The far end of a 16 mm ball screw, which moves a gantry loader's tray table, runs in a 6000 bearing, 26 mm outside and 8 mm wide, fixed to the screw. Its support must hold the bearing radially and let the screw grow lengthwise. The screw axis is 22 mm above a steel tie 6.35 mm thick, with M6 threads 24 mm either side of the axis; a cover lies 44 mm above the tie, and bed bars leave 120 mm each side. A buffer on an M6 stud sits 37 mm to one side of the axis, at its height, facing the nut. In a fault it is pressed with 2,150 N. Some oil and fine chips get in. We make 60 machines a year, with one support in each.

I mill a block from 6061 plate, 100 x 43 x 19 mm, and anodise it. Its top stays 1 mm below the cover.

The 26 mm bore goes straight through with no shoulder. The bearing is 8 mm wide in 19 mm of bore, so it has about 5 mm to slide either way. A 665 mm screw warmed by 30 degrees grows only about 0.2 mm.

Two M6 x 40 screws go down through the block beside the bore. Their heads are sunk 9 mm, which leaves 6 mm of thread in the tie.

The buffer is the hard case. It tips the block with 2,150 x 22 = 47 N m, or 2.5 kN in each screw. Because it is off-centre it also twists the block, with 2,150 x 37 = 80 N m. That brings 2.7 kN sideways to the nearer screw, where 9 kN of preload at a friction of 0.15 holds only 1.4 kN. So friction alone does not hold: the block slips until its holes meet the screws, and strains the bearing. After such a hit the screw's alignment and the bearing must be checked. I accept that and fit no dowels.

CAD program (CadQuery, mm):

```python
"""Floating pedestal."""

import cadquery as cq

LEAD_IN = 0.5
PITCH = {3: 0.5, 4: 0.7, 5: 0.8, 6: 1, 8: 1.25, 12: 1.75}
CORE = {3: 2.5, 4: 3.3, 5: 4.2, 6: 5, 8: 6.8, 12: 10.2}
CLEAR = {3: 3.4, 4: 4.5, 5: 5.5, 6: 6.6, 8: 9, 12: 14}
COUNTERBORE = {4: 8, 5: 10, 6: 11}
BUFFER_STUD = 10
BAR_H = 44
PEDESTAL_W = 100
PEDESTAL_T = 19
PEDESTAL_SCREW_X = 24
Y_BUFFER_X = 37
FLOATING_BEARING_D = 26
FLOATING_SINK = 9


def tap(body, face, origin, size, depth):
    """Blind threads, drilled two pitches deeper."""
    body = body.faces(face).workplane(origin=origin).hole(size, depth)
    return body.faces(face).workplane(origin=origin).hole(CORE[size], depth + 2 * PITCH[size])


def seat(body, face, origin, d):
    """An H7 bore with its lead-in."""
    return body.faces(face).workplane(origin=origin).cskHole(d, d + 2 * LEAD_IN, 90)


PEDESTAL_HOLES = [(-PEDESTAL_SCREW_X, 0), (PEDESTAL_SCREW_X, 0)]
PEDESTAL_TOP = BAR_H / 2 - 1


def pedestal(length):
    """The origin lies on the screw's axis, in the face toward the nut; y is up, and z points away from the nut."""
    body = (
        cq.Workplane("XY", origin=(0, -BAR_H / 2, 0))
        .rect(PEDESTAL_W, 2 * (PEDESTAL_TOP + BAR_H / 2))
        .extrude(length)
        .intersect(
            cq.Workplane("XY")
            .box(PEDESTAL_W, PEDESTAL_TOP + BAR_H / 2, length, centered=(True, False, False))
            .translate((0, -BAR_H / 2, 0))
        )
    ) if False else (
        cq.Workplane("XY")
        .box(PEDESTAL_W, PEDESTAL_TOP + BAR_H / 2, length, centered=(True, False, False))
        .translate((0, -BAR_H / 2, 0))
    )
    return tap(body, "<Z", (Y_BUFFER_X, 0, 0), 6, BUFFER_STUD + 2)


body = (
    pedestal(PEDESTAL_T)
    .faces(">Y")
    .workplane(origin=(0, PEDESTAL_TOP, PEDESTAL_T / 2))
    .pushPoints(PEDESTAL_HOLES)
    .cboreHole(CLEAR[6], COUNTERBORE[6], FLOATING_SINK)
)
body = seat(body, "<Z", (0, 0, 0), FLOATING_BEARING_D)

result = body
```
